Between a cabinet's base and its floor there is an 18 mm high recess, and this strip fills it along a 24 mm thick rail that runs front to back, carrying up to 700 N. Taking the rail's centre line and the rear face of the front filler strip as datum, the rear filler strip begins at 372 mm, 4 mm screws pass upward at 96 and 288, and the load comes from an 18 mm panel above the floor, centred 15 mm outboard. A leg's outer face lies 24 mm outboard and the strip must sit visibly behind it; 4,000 a year, painted, for heated rooms.

The panel stands off to one side of the rail: it covers the band from 6 to 24 mm outboard. A strip as narrow as the rail would reach only 12 mm and lie under a third of it. I make the strip 42 mm wide, so it reaches 21 mm outboard and backs 15 of the panel's 18 mm, while its face still sits 3 mm behind the leg.

It overhangs the rail by 9 mm on each side. That is short for an 18 mm thick piece under 700 N spread along 372 mm, or 1.9 N/mm.

Ash, sawn to 372 mm, butts against the front and rear strips. Two 4.5 mm holes let the 4 mm screws pass freely, so they clamp the strip between rail and floor. It is also glued to the rail, which holds it in place until the screws go in.

The part in CadQuery (millimetres):

```python
"""Filler strip on the front-to-back rail.

The origin is on the rail's top and centre line, 192 mm behind the front
filler strip's rear face; +X points to the rear and +Z up.
"""

import cadquery as cq

LONG_D = 4
SCREW_PLAY = 0.25
BOARD = 18
CENTRE_DEPTH = 436
NOSE = 12
LEG = 48
APRON_T, WAIST_W, CROSS_WAIST_W = 24, 28, 42
REVEAL = (LEG - APRON_T) / 2
CENTRE_Y = LEG / 2 - NOSE - CENTRE_DEPTH
REAR_Y = -LEG / 2
CROSS_RAIL_L = REAR_Y - CENTRE_Y - LEG + REVEAL
SCREW_PITCH = 192

start = (LEG - WAIST_W) / 2
end = (APRON_T - WAIST_W) / 2
width = CROSS_WAIST_W

strip = (
    cq.Workplane("XY")
    .center((end - start) / 2, 0)
    .box(start + CROSS_RAIL_L + end, width, BOARD, centered=(True, True, False))
    .faces(">Z")
    .workplane(origin=(0, 0, 0))
    .rarray(SCREW_PITCH, 1, 2, 1)
    .hole(LONG_D + 2 * SCREW_PLAY)
)

result = strip
```
